We need the small toothed wheel of the knee drive's second belt stage. It has 20 teeth for a 5GT belt that is 20 mm wide.

It sits on a 15.98 mm shaft with a 5 x 5 key that stands 2 mm proud. From the wheel's inner end the key reaches 19.7 mm along it, the last 2.5 rounded. A 35 mm hub face lies against the inner end, and a separate 35 mm disc closes the outer end, 21 mm away; both guide the belt. Peak torque is 9.1 N m, so the belt pulls 575 N. To change belts the staff draw the wheel off outward by hand, and push it back into a belt that already hangs in place. Five a year, worn on a leg.

Both neighbours already guide the belt, so this wheel needs no flanges, and its grooves can be milled from end to end. It is 21 mm long for the 20 mm belt and 30.7 mm across the tips.

The key decides how thin the wall gets. The keyway's floor lies 10.3 mm from the axis, and the bottoms of the grooves at 13.4. I set the keyway under a land, and nearly 3 mm of metal remains between its corners and the grooves beside it. The key's flank presses with 9,100 / 8 / (17.2 x 2) = 33 MPa, which 7075 takes.

The 16 mm bore slides on the shaft. A 0.5 mm chamfer round the inner end's tips leads the wheel into the hanging belt. The blank is turned, the keyway broached and the grooves milled.

CAD program (CadQuery, mm):

```python
"""Pinion. Its axis is z: the inner end lies at z = 24, the outer end at z = 45. The keyway is on +x."""

import math
import cadquery as cq

KNEE = 116
LEAD_IN = 0.3
KEY = (5, 32, 3, 2.3)
GT3 = (3, 0.381, 0.89, 1.14, 1.65, 1.17, 0.87, 0.25)
GT5 = (5, 0.572, 1.31, 1.93, 2.95, 1.97, 1.55, 0.45)
FLANK = 9  # flare of a groove's sides
MOTOR_TEETH = 19
UPPER_TEETH = 96
BELT_1_TEETH = 180
PINION_TEETH = 20
LOWER_TEETH = 50
BELT_2_TEETH = 64
CENTRES = 64
LOWER_Z = (24, 45)  # levels of the wheel's inner and outer end
SEAT_D = 16
IDLER_D = 32
IDLER_Y = -14.5


def polar(r, angle, about=(0, 0)):
    return about[0] + r * math.cos(math.radians(angle)), about[1] + r * math.sin(math.radians(angle))


def course(stations, closed=False):
    """The way of a belt or strap round stations (x, y, radius; positive turns left), as stretches (start, heading, length, radius or 0)."""
    runs = []
    for (x1, y1, r1), (x2, y2, r2) in zip(stations, stations[1:] + stations[:1] * closed):
        far = math.hypot(x2 - x1, y2 - y1)
        a = math.atan2(y2 - y1, x2 - x1) - math.asin((r2 - r1) / far)
        runs.append(((x1 + r1 * math.sin(a), y1 - r1 * math.cos(a)), a, math.sqrt(far**2 - (r2 - r1) ** 2), 0))
    way = []
    for k, run in enumerate(runs):
        way.append(run)
        if closed or k + 1 < len(runs):
            r = stations[(k + 1) % len(stations)][2]
            turn = (runs[(k + 1) % len(runs)][1] - run[1]) * math.copysign(1, r) % math.tau
            way.append((along([run], run[2]), run[1], abs(r) * turn, r))
    return way


def along(way, s, right=0):
    """The point s along a way, and so far to its right."""
    for k, ((x, y), a, length, r) in enumerate(way):
        if s <= length or k == len(way) - 1:
            b = a + s / r if r else a
            x, y = (x + r * (math.sin(b) - math.sin(a)), y - r * (math.cos(b) - math.cos(a))) if r else (x + s * math.cos(a), y + s * math.sin(a))
            return x + right * math.sin(b), y - right * math.cos(b)
        s -= length


def length_of(way):
    return sum(stretch[2] for stretch in way)


def solved(error, low, high):
    for _ in range(50):
        middle = (low + high) / 2
        low, high = (middle, high) if error(middle) * error(low) > 0 else (low, middle)
    return low


def pitch_r(teeth, form):
    return teeth * form[0] / math.tau


def tip_r(teeth, form):
    return pitch_r(teeth, form) - form[1]


def belt_1_way(motor_y):
    return course([(0, 0, pitch_r(UPPER_TEETH, GT3)), (0, motor_y, pitch_r(MOTOR_TEETH, GT3))], True)


def belt_2_way(idler_x):
    back = -(IDLER_D / 2 + GT5[2])
    return course([(0, 0, pitch_r(PINION_TEETH, GT5)), (-idler_x, IDLER_Y, back), (0, -CENTRES, pitch_r(LOWER_TEETH, GT5)), (idler_x, IDLER_Y, back)], True)


MOTOR_Y = solved(lambda y: length_of(belt_1_way(y)) - BELT_1_TEETH * GT3[0], 150, 200)  # where the stock belt is tight
IDLER_X = solved(lambda x: length_of(belt_2_way(x)) - BELT_2_TEETH * GT5[0], 30.5, 33)
BELT_1, BELT_2 = belt_1_way(MOTOR_Y), belt_2_way(IDLER_X)


def tooth_angle(way, stretch, pitch, first=0):
    """The direction from a pulley's axis to the first belt tooth that lies on it."""
    _, heading, _, r = way[stretch]
    return math.degrees(heading + (first - length_of(way[:stretch])) % pitch / r) - 90


BELT_2_FIRST = length_of(BELT_2[:3]) + BELT_2[3][2] / 2 + math.radians(KNEE / 2) * pitch_r(LOWER_TEETH, GT5)  # a tooth lies on the shank's centre line
UPPER_TURN = tooth_angle(BELT_1, 3, GT3[0])
PINION_TURN = tooth_angle(BELT_2, 7, GT5[0], BELT_2_FIRST) + KNEE / 2  # like UPPER_TURN, against the thigh
KEY_TURN = UPPER_TURN + 360 / UPPER_TEETH * round((PINION_TURN - 180 / PINION_TEETH - UPPER_TURN) * UPPER_TEETH / 360)  # the keyway lies under a tooth of the pinion


def groove(teeth, form):
    """One pulley groove on +x, from the tip circle to the tip circle, as stretches (start, middle, end): rounding, flank, bottom, flank, rounding."""
    (depth, r, edge), tip = form[5:], tip_r(teeth, form)
    centre = (tip - depth + r, 0)
    foot = polar(r, 90 + FLANK, centre)
    rounding = lambda high: polar(edge, 90 + FLANK, polar(high, FLANK, foot))  # its centre, if the flank is so high
    high = solved(lambda high: math.hypot(*rounding(high)) + edge - tip, -1, depth)
    out = math.degrees(math.atan2(*rounding(high)[::-1]))
    side = [[polar(edge, a, rounding(high)) for a in (out, (out + FLANK - 90) / 2, FLANK - 90)], [polar(share * high, FLANK, foot) for share in (1, 0.5, 0)]]
    return [*side, [foot, polar(r, 180, centre), (foot[0], -foot[1])], *[[(x, -y) for x, y in stretch[::-1]] for stretch in side[::-1]]]


def spun(point, angle):
    return polar(math.hypot(*point), math.degrees(math.atan2(point[1], point[0])) + angle)


def grooves(teeth, form, low, phase=0):
    """A pulley's section, at the level low."""
    one, step = groove(teeth, form), 360 / teeth
    land = [one[-1][2], polar(tip_r(teeth, form), -step / 2), spun(one[0][0], -step)]
    section = cq.Workplane("XY", origin=(0, 0, low)).moveTo(*spun(one[0][0], phase))
    for turn in (phase - k * step for k in range(teeth)):
        for k, stretch in enumerate([*one, land]):
            _, middle, end = [spun(point, turn) for point in stretch]
            section = section.lineTo(*end) if k in (1, 3) else section.threePointArc(middle, end)
    return section.close()


def keyway(bore, key):
    """In a hub, on +x."""
    return cq.Workplane("XY").box(bore / 2 + key[3], key[0], 200, centered=(False, True, True))


PINION_PHASE = round(PINION_TURN - KEY_TURN)
TIP = tip_r(PINION_TEETH, GT5)

# toothed rim with its bore
pinion = (
    grooves(PINION_TEETH, GT5, LOWER_Z[0], PINION_PHASE)
    .extrude(LOWER_Z[1] - LOWER_Z[0])
    .faces(">Z")
    .workplane(origin=(0, 0, LOWER_Z[1]))
    .hole(SEAT_D)
)
pinion = (
    pinion.edges("%CIRCLE")
    .filter(lambda e: abs(e.radius() - SEAT_D / 2) < 0.001)
    .chamfer(LEAD_IN)
)

# 0.5 chamfer round the tips at the inner end
bevel = (
    cq.Workplane("XZ")
    .polyline([(TIP - 1, LOWER_Z[0] - 0.5), (TIP + 0.5, LOWER_Z[0] + 1), (TIP + 0.5, LOWER_Z[0] - 0.5)])
    .close()
    .revolve(360, (0, 0, 0), (0, 1, 0))
)

result = pinion.cut(bevel).cut(keyway(SEAT_D, KEY))
```
